- Holds a robot's cable harness against the flat outer face of a moving arm. The harness swings freely above and below, so all its pull ends here.
- Arm face is z = 0, harness along y. Four M6 threads, 68 mm apart in x and 50 mm in y.
- The 13 mm bundle runs at z = 23.5 inside two slit rubber bushes, at 12 to 32 mm each side of the middle.
- Each bush is arched: 45 mm wide at the arm, 50.5 mm high when free. It should be pressed down by about 1.5 mm so that its slit closes.
- From each bush a round 42 mm rubber spigot leads outward and ends 60 mm from the middle. A tie sits on its last 8 mm.
- Users fix small accessories on top: four M5, 36 x 40 mm.
- Welding dust, knocks. 3,000 a year.

The clamp is a bridge that must squeeze two bushes, hold them lengthwise and take knocks. That shape, arched inside and tapered outside, is a plain cored sand casting in A356.

The body is 88 x 100 mm at the foot and 54 mm high. The channel is an arch 45 mm high. At each bush it steps up to 49 mm, so the bush is pressed by 1.5 mm and its slit closes on the cables. The steps also stop the bush from creeping along with the harness. At 100 mm length the body ends short of the ties, which stay within reach.

The M6 heads sit in open notches, 24 mm above the arm. The M5 threads lie over the arch's flanks, where the metal is about 15 mm thick, and not over the 5 mm crown. Only the feet, screw seats and holes are machined.

The model, in CadQuery:

```python
"""Harness clamp."""

import math
import cadquery as cq


def grid(du, dv):
    return [(i * du / 2, j * dv / 2) for i, j in ((1, 1), (-1, 1), (-1, -1), (1, -1))]


PITCH = {5: 0.8}
CLEAR = {6: 6.6}
COUNTERBORE = {6: 11}
CLAMP_SIZE = (88, 100)
CLAMP_H = 54
CLAMP_SCREWS, CLAMP_GRIP = grid(68, 50), 24
SLEEVE_D = 43
BUSH_Y = 12
BUSH_Z = 23.5
BUSH_BLOCK = 20
BUSH_ROOM = 49


def rounded(width, length, radius, centre):
    """A rectangle with rounded corners."""
    sketch = cq.Sketch().rect(width, length).vertices().fillet(radius).reset()
    return sketch.moved(cq.Location(cq.Vector(*centre)))


def tap_drill(d):
    return round(d - PITCH[d], 1)


def tapped_hole(d, depth):
    """A tapped hole, downward from its mouth. It is drilled 2.5 pitches deeper than its thread."""
    r, core, drilled = d / 2, tap_drill(d) / 2, depth + 2.5 * PITCH[d]
    tip = drilled + core * math.tan(math.radians(20))
    return (
        cq.Workplane("XZ")
        .polyline([(0, 0), (r, 0), (r, -depth), (core, -depth), (core, -drilled), (0, -tip)])
        .close()
        .revolve(360, (0, 0, 0), (0, 1, 0))
    )


def harness_clamp_outside():
    w, h = CLAMP_SIZE
    sections = [
        rounded(w - 2 * a, h - 2 * b, 8, (0, 0, z))
        for a, b, z in ((0, 0, -2), (1, 2, 26), (12, 16, CLAMP_H))
    ]
    body = cq.Workplane("XY").placeSketch(*sections).loft(ruled=True)
    for x, y in CLAMP_SCREWS:
        notch = [
            rounded(abs(x) + half, 2 * half, half - 0.5, ((3 * x - math.copysign(half, x)) / 2, y, z))
            for half, z in ((7, CLAMP_GRIP + 1.5), (8, CLAMP_H + 1))
        ]
        body = body.cut(cq.Workplane("XY").placeSketch(*notch).loft(ruled=True))
    return body


def clamp_arch(foot, height):
    r = SLEEVE_D / 2
    corners = [(-r - 1, foot), (r + 1, foot), (r - 0.8, height), (-r + 0.8, height)]
    return cq.Sketch().polygon([*corners, corners[0]]).vertices(">Y").fillet(r - 0.5).reset()


def harness_clamp_channel():
    channel = cq.Workplane("XZ").placeSketch(clamp_arch(-2, BUSH_Z + SLEEVE_D / 2)).extrude(60, both=True)
    for end in (-1, 1):
        pocket = (
            cq.Workplane("XZ", origin=(0, end * (BUSH_Y + BUSH_BLOCK / 2), 0))
            .placeSketch(clamp_arch(-2, BUSH_ROOM))
            .extrude(BUSH_BLOCK / 2 + 0.3, both=True)
        )
        channel = channel.union(pocket)  # pocket of a bush
    return channel


part = harness_clamp_outside().cut(harness_clamp_channel())

# feet
part = part.cut(cq.Workplane("XY", origin=(0, 0, -2)).box(160, 170, 2, centered=(True, True, False)))

# screws and their heads
part = (
    part.copyWorkplane(cq.Workplane("XY", origin=(0, 0, CLAMP_GRIP + 2)))
    .pushPoints(CLAMP_SCREWS)
    .cboreHole(CLEAR[6], COUNTERBORE[6], 2)
)

# accessory screws
for x, y in grid(36, 40):
    part = part.cut(tapped_hole(5, 8).translate((x, y, CLAMP_H)))

result = part
```
